The user of a portable hydraulic busbar cutter shuts a valve before pumping and opens it to let the blade rise. Please design the hand knob for that valve.
- It goes on a steel stem whose end is 8 mm in diameter and 12 mm long, beyond a shoulder. The stem has a flat 3.3 mm from its axis, from 2 mm beyond the shoulder to the end.
- The knob must seat on the shoulder, turn with the stem in both directions and come off for service.
- Shutting the valve takes about 1.1 N·m, by hand alone. Opening takes one turn, which moves the stem 1.25 mm outward.
- Behind the knob is a round valve block. With the valve shut, the shoulder stands 1.3 mm in front of it. Fingers need room between block and grip.
- It is used in workshops and site huts, often with oily hands, and rides loose in vans.
- 600 a year are needed.

Oily fingers need something to hook into, so the 34 mm rim has eight flutes cut 2.75 mm deep. At that diameter 1.1 N·m asks 1.1 / 0.034 = 32 N from thumb and finger.

The rim is 9 mm thick and sits on a 12 mm long hub. That puts its back about 13 mm in front of the valve block, enough for fingertips.

The hub is 18 mm across, which leaves 5 mm of wall round the 8 mm bore for the thread of an M4 set screw. The screw presses on the stem's flat and turns it both ways. The bore is 14 mm deep for a 12 mm stem end, so the hub lands on the shoulder before the stem can bottom. A shallow dome, 2 mm high, closes the front.

At 600 a year the knob is turned from free-cutting bar and fluted on the mill, with no mould to pay for. Chrome plating protects it from rust and wipes clean.

The part in build123d (millimetres):

```python
"""Release knob."""

from math import radians, tan
from build123d import *

STEM_SHOULDER = 29
STEM_L = 41
STEM_END_D = 8
KNOB_D, KNOB_ROOT_D, KNOB_HUB_D, KNOB_HUB_L, KNOB_T, KNOB_LOBES, FLUTE_D, DOME_D, DOME_H = 34, 28.5, 18, 12, 9, 8, 10, 22, 2


def outline(corners):
    """A polygon, rounded at the corners that give a radius."""
    with BuildSketch() as sketch:
        with BuildLine():
            Polyline([corner[:2] for corner in corners], close=True)
        make_face()
        for x, y, radius in (corner for corner in corners if len(corner) == 3):
            fillet(sketch.vertices().sort_by_distance((x, y, 0))[0], radius)
    face = sketch.face()
    return face if face.normal_at().Z > 0 else -face


def steps(start, *lands):
    """The (radius, z) contour of a shaft; a land is diameter, end, chamfer at its start, chamfer at its end."""
    contour = []
    for d, end, first, last in lands:
        contour += [(d / 2 - first, start), (d / 2, start + first), (d / 2, end - last), (d / 2 - last, end)]
        start = end
    return list(dict.fromkeys(contour))


def turned(contour, *grooves):
    """The solid inside a contour about Z, less its grooves."""
    with BuildPart() as part:
        with BuildSketch(Plane.XZ):
            add(outline([(0, contour[0][1]), *contour, (0, contour[-1][1])]))
            for root, start, width in grooves:
                with Locations((root / 2, start)):
                    Rectangle(root, width, align=Align.MIN, mode=Mode.SUBTRACT)
        revolve(axis=Axis.Z)
    return part.part


def drill(at, along, bores):
    """Cuts a stepped drilling into the part being built."""
    for d, depth, point in bores:
        corners = list(dict.fromkeys([(0, 0), (d / 2, 0), (d / 2, depth), (0, depth + d / 2 * tan(radians(90 - point / 2)))]))
        add(Plane(at, z_dir=along) * Solid.revolve(Plane.XZ * outline(corners), 360, Axis.Z), mode=Mode.SUBTRACT)


KNOB = steps(0, (KNOB_HUB_D, KNOB_HUB_L, 0.5, 0), (KNOB_D, KNOB_HUB_L + KNOB_T, 1, 1))
DOME_R, KNOB_BORE_L = (DOME_D ** 2 / 4 + DOME_H ** 2) / (2 * DOME_H), STEM_L - STEM_SHOULDER + 2

with BuildPart() as part:
    with Locations((0, 0, KNOB_HUB_L + KNOB_T + DOME_H - DOME_R)):
        Sphere(DOME_R)
    split(bisect_by=Plane.XY.offset(KNOB_HUB_L + KNOB_T))
    add(turned(KNOB))
    with PolarLocations((KNOB_ROOT_D + FLUTE_D) / 2, KNOB_LOBES, 180 / KNOB_LOBES):
        Hole(FLUTE_D / 2)
    drill((0, 0, 0), (0, 0, 1), [(STEM_END_D, KNOB_BORE_L, 118)])
    drill((0, 0, KNOB_HUB_L / 2), (1, 0, 0), [(4, KNOB_HUB_D, 180)])  # M4

result = part.part
```
